- Holds up a robot track's sheet cover from one side only, because the drive's arm passes beneath from the other.
- Datum: x from the track's centreline, y from the support's middle, z from the mounting pad's top.
- Pad: x = 145 to 245, 40 mm wide about y = -47; M8 threads at x = 163 and 227.
- Cover: underside at z = 91, reaching to x = -290; M5 screws at x = ±155, y = ±18.
- Passing below: the drive's arm, top at z = 62, from the far side to x = 26; an energy chain, top at z = 36, out to x = 130.
- Somebody may lean on the cover with 500 N anywhere. Nobody walks on it.
- Some paint mist. 420 a year.

This is a gallows: a post on the pad and an arm reaching 415 mm beyond it. Between the cover and the drive's arm there are only 29 mm, so I make the arm a channel 24 mm deep, which leaves 5 mm. It is laser-cut and folded from 5 mm S235, with post, arm and foot in one piece, then zinc-plated.

The channel is 67 mm wide, so it takes both rows of cover screws in threads cut straight into the sheet. With 500 N at the tip, it sees 500 x 310 / 1,350 = 115 MPa where the haunch begins. From there one flange deepens toward the post, staying above the chain.

The post's root and foot are worked harder; I estimate 180 MPa. The tip may sag about 4 of the 5 mm. Both are to be tested with a weight before release.

CAD program (CadQuery, mm):

```python
"""Cover support. A gallows on a faced pad of the plain tube: drive and chain pass under its arm, a channel that bears a lean of 500 N. The cover is no walkway."""

import cadquery as cq

SIDES = (1, -1)  # signs for the two sides of a middle
CLEAR = {4: 4.5, 5: 5.5, 6: 6.6, 8: 9, 10: 11, 12: 13.5}  # clearance holes, ISO 273 medium
SOLE_T = 25
TUBE_W = 100
TUBE_H = 300
TUBE_OUT = 245
TUBE_X = TUBE_OUT - TUBE_W / 2
TUBE_TOP = SOLE_T + TUBE_H
COVER_T = 2
COVER_TOP = 430
TOP_SCREW_X = 155
SCREW_INSET = 18
SUPPORT_T, SUPPORT_FLANGE, SUPPORT_FOOT, SUPPORT_TIP, SUPPORT_DEPTH = 5, 62, 32, 270, 24
SUPPORT_POST, SUPPORT_HAUNCH, SUPPORT_SCREW_Y, SUPPORT_SCREW_PITCH = 100, (40, 49), -47, 64
SUPPORT_PAD_T = 12
SUPPORT_Z = TUBE_TOP + SUPPORT_PAD_T
SUPPORT_H = COVER_TOP - COVER_T - SUPPORT_Z
SUPPORT_SCREWS = [(TUBE_X + s * SUPPORT_SCREW_PITCH / 2, SUPPORT_SCREW_Y) for s in SIDES]

post_in, post_out, under = TUBE_X - SUPPORT_POST / 2, TUBE_X + SUPPORT_POST / 2, SUPPORT_H - SUPPORT_DEPTH
foot_end = -SUPPORT_FLANGE / 2 - SUPPORT_FOOT
outside, inside = (SUPPORT_FLANGE + SUPPORT_T) / 2, (SUPPORT_FLANGE - SUPPORT_T) / 2
r_in, r_out = SUPPORT_T, 2 * SUPPORT_T  # bend radii

# The section of the folded sheet
channel = (
    cq.Workplane("YZ")
    .moveTo(foot_end, 0)
    .hLineTo(-inside - r_out)
    .tangentArcPoint((r_out, r_out))
    .vLineTo(SUPPORT_H - SUPPORT_T - r_in)
    .tangentArcPoint((r_in, r_in))
    .hLineTo(inside - r_in)
    .tangentArcPoint((r_in, -r_in))
    .vLineTo(under)
    .hLineTo(outside)
    .vLineTo(SUPPORT_H - r_out)
    .tangentArcPoint((-r_out, r_out))
    .hLineTo(-outside + r_out)
    .tangentArcPoint((-r_out, -r_out))
    .vLineTo(SUPPORT_T + r_in)
    .tangentArcPoint((-r_in, -r_in))
    .hLineTo(foot_end)
    .close()
    .extrude(SUPPORT_TIP, both=True)
)

# The gallows seen from the side
gallows = (
    cq.Workplane("XZ")
    .polyline([(post_in, 0), (post_out, 0), (post_out, SUPPORT_H), (-SUPPORT_TIP, SUPPORT_H), (-SUPPORT_TIP, under),
               (SUPPORT_HAUNCH[0], under), (post_in, SUPPORT_HAUNCH[1])])
    .close()
    .extrude(SUPPORT_FLANGE + SUPPORT_FOOT, both=True)
    .edges(cq.selectors.NearestToPointSelector((SUPPORT_HAUNCH[0], 0, under)))
    .fillet(40)
    .edges(cq.selectors.NearestToPointSelector((post_in, 0, SUPPORT_HAUNCH[1])))
    .fillet(15)
)

foot_holes = cq.Workplane("XY").pushPoints(SUPPORT_SCREWS).circle(CLEAR[8] / 2).extrude(SUPPORT_T)
top_holes = (
    cq.Workplane("XY", origin=(0, 0, SUPPORT_H))
    .rarray(2 * TOP_SCREW_X, 2 * SCREW_INSET, 2, 2)
    .circle(5 / 2)
    .extrude(-SUPPORT_T)
)

support = channel.intersect(gallows).cut(foot_holes).cut(top_holes)

result = support
```
